- Where a cable sleeve leaves the channel in a robot's arm, it can rub on the edge of a sheet-steel cover. This part keeps it off that edge.
- Datum: the midpoint between two 4.5 mm holes in the cover, 44 mm apart, on a line across the sleeve.
- Cover: 2 mm thick; its edge runs about 18 mm beyond the holes.
- Sleeve: coated fabric, 47 mm across, loose, crossing the edge about 11 mm to one side of the datum. At rest it lies about 6 mm inside the sheet.
- Motion: it slides and presses lightly whenever the elbow moves.
- Screws come from outside the cover; nothing hard may stand out behind it, under the sleeve.
- Dust, some grease. 300 a year.

A sliding fabric sleeve wants a smooth, slippery face, so I choose acetal, cut from 4 mm sheet. That thickness holds the sleeve 4 mm away from the steel edge and still leaves about 2 mm before the pad touches a sleeve at rest.

The pad is 56 mm wide and 34 mm long. The round sleeve touches it along a line about 11 mm off the middle, so 17 mm of pad remain beyond that. It reaches about to the cover's edge, and its corners have a radius of 6. If the edges of its face were square, the sleeve would chafe on the pad's end instead of on the steel, so the outer edges toward the sleeve are rounded to a radius of 2 mm. The holes would also let the pad go on the other way up; the rounded side must face the sleeve.

Since a nut would stand out under the sleeve, the two holes in the pad are tapped M4. The screws have only the 4 mm of plastic to hold in, enough for light rubbing. They must not reach in further than that, or their ends would stand out under the sleeve.

CAD program (CadQuery, mm):

```python
"""Chafe pad. Keeps the elbow's sleeve off the cover's edge

The datum between the two holes lies at x = -34, y = 526. y runs toward the cover's edge;
the face at z = 4 lies on the cover, and the sleeve slides on the one at z = 0.
"""

import cadquery as cq

CHANNEL_AT = -34
CHAFE_PAD = 4                                                       # under the cover's upper end
CHAFE_ROUND = 2                                                     # on its outer edges toward the sleeve

pad = (
    cq.Workplane("XY", origin=(CHANNEL_AT, 528, 0))
    .box(56, 34, CHAFE_PAD, centered=(True, True, False))
    .edges("|Z").fillet(6)
    .faces("<Z").edges().fillet(CHAFE_ROUND)
    .faces(">Z").workplane(origin=(CHANNEL_AT, 526, CHAFE_PAD))
    .rarray(44, 1, 2, 1)
    .hole(4)
)

result = pad
```
